- The fixed top of a rotating radar that hangs under a spraying drone. It carries the scan motor and closes the drum around it.
- Datum: the radar's vertical axis and the underside of the carrying bar. The bar runs fore and aft.
- Bar: two 5.5 mm holes, 38 mm ahead of and behind the axis, for M5 screws from above.
- Motor: its flange seats on a face 26 mm below the datum. It has a 32 mm spigot 3 mm long, and four M4 threads 18 mm apart sideways and 40 mm fore and aft.
- Slip ring: three M3 threads on a 45 mm radius, at 45, 180 and 315° from the right.
- Cable: 3.6 mm, entering 44 mm to the right.
- Drum: M138 x 1.5 internal thread, starting 8 mm inside its rim behind a 138.2 mm plain bore. The rim is 143 mm across and stops 31 mm below the datum.
- Load: 0.9 kg at 8 g, or 71 N.
- Dust, chemicals and hose water must stay out.
- 15,000 a year.

The base needs posts, a floor and a round spigot in one tight piece, so I die-cast it in A380 and machine only what seals or locates.

Two hollow posts rise to the carrying bar, widening downward for draft. Each keeps 6.5 mm of metal at the top for its M5 thread. At 71 N between them, they are lightly loaded, but the threads break through, so their screws go in with thread lock, which seals them as well. The floor is 3 mm thick, matching the motor's spigot, and is drilled for the motor and slip ring. Flange sealant under the motor's flange, laid right round the spigot, closes the gap there. The motor's four screw holes and the slip ring's three also go through the floor, and under bare heads they would let hose water into the drum, so the same sealant goes under all seven screw heads at assembly. A 10 mm hole takes the cable's grommet.

The spigot reaches 16 mm into the drum. Its M138 x 1.5 thread is turned, and a 143 mm flange stops the drum's rim. Above the thread, a groove 3 mm wide and 135 mm across holds a 2 mm O-ring. In the drum's 138.2 mm bore this leaves 1.6 mm, so the ring is squeezed by 20 per cent. Paint protects the outside.

CAD program (FreeCAD, mm):

```python
"""Radar base. The drum screws home on its flange; the O-ring seals in a groove of the spigot.
x to the right, y forward, z up along the radar's axis; the carrying bar's underside is at z = 209."""

import math
import FreeCAD as App
import Part
from FreeCAD import Vector

Z = Vector(0, 0, 1)
DECK_T = 3
MOTOR_SCREWS = [(x, y) for x in (-9, 9) for y in (-20, 20)]
BRACE_Z, BRACE_D = 200, 18
RADAR_D = 143
RADAR_RIM = 178
RADAR_TOP = 186
RADAR_THREAD = 138
RADAR_POSTS = (-38, 38)
RADAR_SPIGOT = 16
RADAR_RING = (2, RADAR_RIM - 5, 3, 135)  # the O-ring's cord; start, width and diameter of its groove
KEEL_Z = BRACE_Z + BRACE_D / 2


def sin(a):
    return math.sin(math.radians(a))


def cos(a):
    return math.cos(math.radians(a))


def tan(a):
    return math.tan(math.radians(a))


def turned(profile):
    """Revolves (radius, height) about the z axis."""
    points = [Vector(u, 0, v) for u, v in profile]
    section = Part.Face(Part.makePolygon(points + points[:1]))
    return section.revolve(Vector(0, 0, 0), Z, 360)


def post(at, d, h, along=Z, draft=0.0):
    """A round boss or pin that is d across at its start and narrows by its draft."""
    return Part.makeCone(d / 2, d / 2 - h * tan(draft), h, Vector(*at), along)


def drill(x, y, z, d, depth):
    return Part.makeCylinder(d / 2, depth, Vector(x, y, z), -Z)


RADAR_FLOOR = RADAR_TOP - DECK_T
RADAR_WAY = (44, 0)
SLIP_SCREWS = [(45 * cos(a), 45 * sin(a)) for a in (45, 180, 315)]


def radar_base_bores():
    bores = [drill(x, y, RADAR_TOP, 4.5, DECK_T) for x, y in MOTOR_SCREWS] + [drill(0, y, KEEL_Z, 5, 7.5) for y in RADAR_POSTS]
    return bores + [drill(x, y, RADAR_TOP, 3.4, DECK_T) for x, y in SLIP_SCREWS]  # sealant under the heads shuts these and the motor's four


stock = 0.0

r, end, (_, z, wide, groove) = RADAR_THREAD / 2, RADAR_RIM - RADAR_SPIGOT, RADAR_RING
piece = turned([(16.3, RADAR_TOP), (16.1, RADAR_FLOOR), (r - 4.8, RADAR_FLOOR), (r - 3.8, end), (r + stock, end), (r + 2.2 * stock, RADAR_RIM),
                (RADAR_D / 2, RADAR_RIM), (RADAR_D / 2 - 0.2, RADAR_RIM + 4.6), (r - 4, RADAR_TOP)])
corner = [e for e in piece.Edges if isinstance(e.Curve, Part.Circle) and abs(e.Curve.Radius - (r - 4.8)) < 1e-4]
piece = piece.makeFillet(1.5, corner)

for y in RADAR_POSTS:
    piece = piece.fuse(post((0, y, KEEL_Z), 15, KEEL_Z - RADAR_TOP + 1, -Z, -6)).removeSplitter()
    piece = piece.cut(post((0, y, KEEL_Z - 6.5), 10, KEEL_Z - RADAR_FLOOR, -Z, -6))
piece = piece.cut(post((*RADAR_WAY, RADAR_FLOOR), 10, DECK_T, draft=-5))
if not stock:
    piece = piece.cut(turned([(groove / 2, z), (r + 1, z), (r + 1, z + wide), (groove / 2, z + wide)]))
    for bore in radar_base_bores():
        piece = piece.cut(bore)

result = piece.removeSplitter()
Part.show(result)
```
